A toy's dart drum turns on a pin that is held at its front end only. Distances run back from the face of the holder (0).

- Holder: ABS, with a 4.96 mm hole through a 2 mm wall at 0 and through ribs from 14 mm inward. The hole ends 22 mm deep.
- The drum's tightest bores are 5.22 mm at the front and 5.25 mm at 70.5 mm.
- The drum's back has a recess 7.6 mm across, from 76.9 to 78.5 mm. The pin must keep the drum from coming off there.
- Each shot presses on the drum with 39 N, 33.5 mm off the axis.
- The pin is pushed in from behind, through the drum, as the last step, and must then stay.
- It may get damp. 50,000 a year.

The shot bends the pin at the holder's face with 39 × 33.5 = 1,300 N mm. On 5 mm of diameter that is 1,300 / 12.3 = 106 MPa. Soft steel takes it easily, where a plastic pin would bend and let the drum droop.

The shape is a long nail: a 5 mm shank with a 7 mm head, 1.4 mm thick. It can be headed from wire in one blow with hardly any waste, which turning from 7 mm bar can't match. The head sits flush in the drum's recess and leaves 0.2 mm of end play, so the drum turns freely.

The pin is 100.5 mm long and reaches the bottom of the hole. Its front end is chamfered to find the bores and the ribs. A knurl near that end bites into the ribs and keeps the pin in, so no screw or clip is needed. A plain shank would have only 0.04 mm of press, which would slacken as the ABS creeps. The knurl is a rolled diamond knurl from 13 to 21 mm inside the holder, 5.10 to 5.15 mm across its crests when plated. That is 0.14 to 0.19 mm more than the 4.96 mm hole, so it bites, and at least 0.07 mm less than the drum's 5.22 mm bore, so it passes. The program draws it as a smooth band of 5.12 mm over the crests. A straight knurl would stop the pin from turning, but could slide out along its own grooves. The knurl is also forced through the wall at 0 on its way in, so trial pins must show that the shank still sits tight there. Zinc plating keeps off rust.

CAD program (build123d, mm):

```python
"""Drum axle. z runs back along it, and the holder's face lies at z = -8. The diamond knurl is drawn as a smooth band over its crests."""

from build123d import *

WALL = 2.0
DRUM_BACK = 68.5
DRUM_AXLE_D = 5
DRUM_AXLE_Y = -30
DRUM_AXLE_KNURL = (-29, -21)
DRUM_AXLE_KNURL_D = 5.12  # across the crests: 5.10 to 5.15 when plated
DRUM_AXLE_HEAD_D = 7
DRUM_AXLE_HEAD_Y = 69.1


def turned(profile):
    """A profile (r, z) revolved about z."""
    return Solid.revolve(Face(Wire.make_polygon([(r, 0, z) for r, z in profile])), 360, Axis.Z)


r, head_r, end = DRUM_AXLE_D / 2, DRUM_AXLE_HEAD_D / 2, DRUM_BACK + WALL
(knurl_front, knurl_back), knurl_r = DRUM_AXLE_KNURL, DRUM_AXLE_KNURL_D / 2
# The knurl's front edge slopes, so that it doesn't catch on the drum's bores.
with BuildPart() as axle:
    add(turned([(0, DRUM_AXLE_Y), (r - 0.3, DRUM_AXLE_Y), (r, DRUM_AXLE_Y + 0.6), (r, knurl_front), (knurl_r, knurl_front + 0.3), (knurl_r, knurl_back), (r, knurl_back),
                (r, DRUM_AXLE_HEAD_Y), (head_r, DRUM_AXLE_HEAD_Y), (head_r, end), (0, end)]))

result = axle.part
```
